A pump belt needs its box closed below and on the right, by a fixed part. Coordinates in mm: x right of the fan shaft, z above the skid runners, y forward of the belt's middle plane.

- Runners, 30 wide, at x -193 and -37, tops at z 0.
- Pump pulley 206 across at (-115, 130); fan shaft pulley 96 across at (0, 250).
- A removable guard covers the other sides: inner faces at x -230, y -18 and y +40. It slides off to the left.
- The shaft tunnel's floor starts at x 38, z 182.
- At z 130 the guard's front wall reaches right to x 30. From that edge a slot, 32 high, runs left to x -141. The pump's 24 mm shaft passes through at x -115 and shifts 10 either way. A 68 mm boss on the pump covers the slot round the shaft. You close the rest.

No load but spray and mud. 300 a year.

One sheet can do all three jobs: floor, right wall and slot cover. I use 2 mm S235, laser-cut, with two bends.

The floor lies on the runners from x -228 to 2, which leaves 2 mm to the removable guard. There the sheet turns up and leans outward to meet the tunnel floor at x 38, z 182. The slope follows the belt and keeps about 13 mm from it at the closest point, with the pump at mid-travel.

The slot must stay open in the guard, or the guard couldn't slide past the pump shaft. So the cover belongs to this fixed part. Part of the wall runs forward to y 39 and folds inward as a 126 mm tongue, 1 mm behind the guard's front wall. Its end is hollowed to a radius of 16 mm about x -105, z 130, where the shaft comes nearest. That keeps 4 mm to the shaft when the pump is shifted fully toward it.

The pump's travel sets the tongue's length. A plain tongue of 112 mm clears the shaft without a hollow, but at mid-travel it misses the boss by 2 mm at the top of the slot. With the pump shifted fully away, it leaves a gap 4 to 12 mm wide between tongue and boss, enough for mud and a fingertip, and the pulley turns behind it. Seen along the shaft, the longer, hollowed tongue leaves no gap over 2 mm anywhere in the travel; the boss's face stands 8 mm ahead of it.

The pan is welded to the runners and painted with the skid.

The part in CadQuery (millimetres):

```python
"""Belt pan. Floor and right wall of the box round the pump's belt, welded to the skid. Its tongue closes the slot for the pump's shaft.

Drawn in the machine's coordinates: the belt's middle plane is y 90, the runners' tops are z 460.
"""

import cadquery as cq

FRONT = (0, 1, 0)
TUBE_30 = (30, 30, 3, 4)
DECK_Z = 400
DECK_TOP = DECK_Z + TUBE_30[1]
SKID_TOP = DECK_TOP + TUBE_30[1]
TROUGH_Z = (642, 702)
PUMP_GUARD_X = (-232, -22)
PUMP_GUARD_Y = (70, 132)
PAN_WALL, PAN_TONGUE, GUARD_GAP = [(2, SKID_TOP), (38, TROUGH_Z[0])], (126, 88, 156), 2  # the tongue's length, and its edges up the wall
PUMP_AT, PUMP_SLOT, TONGUE_HOLLOW = (-115, 225, 590), 20, 16  # the pump's shaft at mid-travel, its whole travel, and the radius of the tongue's hollow end
GUARD_T = 2


def folded(corners, t, r):
    """The section of a sheet with one bend to the left: one face runs through the corners, the metal lies to its left. r is the bend's inner radius."""
    a, b, c = [cq.Vector(*p) for p in corners]
    d, e = (b - a).normalized(), (c - b).normalized()
    m, n = cq.Vector(-d.y, d.x), cq.Vector(-e.y, e.x)
    inner = b + (m + n) * (t / (1 + m.dot(n)))
    return (
        cq.Sketch()
        .polygon([a, b, c, c + n * t, inner, a + m * t, a])
        .vertices(cq.selectors.NearestToPointSelector(b.toTuple()))
        .fillet(r + t)
        .reset()
        .vertices(cq.selectors.NearestToPointSelector(inner.toTuple()))
        .fillet(r)
        .reset()
    )


(foot, head), (length, low, high) = PAN_WALL, PAN_TONGUE
back, front = PUMP_GUARD_Y[0] + GUARD_T + GUARD_GAP, PUMP_GUARD_Y[1] - GUARD_T - 1
edge = front - 2 * GUARD_T
slope = cq.Vector(head[0] - foot[0], 0, head[1] - foot[1])
wall = cq.Plane(origin=(foot[0], 0, foot[1]), xDir=cq.Vector(*FRONT).cross(slope), normal=slope)

pan = (
    cq.Workplane("XZ", origin=(0, edge, 0))
    .placeSketch(folded([(PUMP_GUARD_X[0] + GUARD_T + GUARD_GAP, foot[1]), foot, head], GUARD_T, 2))
    .extrude(edge - back)
)
tongue = (
    cq.Workplane(wall)
    .workplane(offset=low)
    .placeSketch(folded([(0, back), (0, front), (-length, front)], GUARD_T, 2))
    .extrude(high - low)
)
# the tongue's end is hollowed round the shaft where it comes nearest
hollow = (
    cq.Workplane("XZ", origin=(0, front, 0))
    .moveTo(PUMP_AT[0] + PUMP_SLOT / 2, PUMP_AT[2])
    .circle(TONGUE_HOLLOW)
    .extrude(GUARD_T + 1, both=True)
)

result = pan.union(tongue).cut(hollow)
```
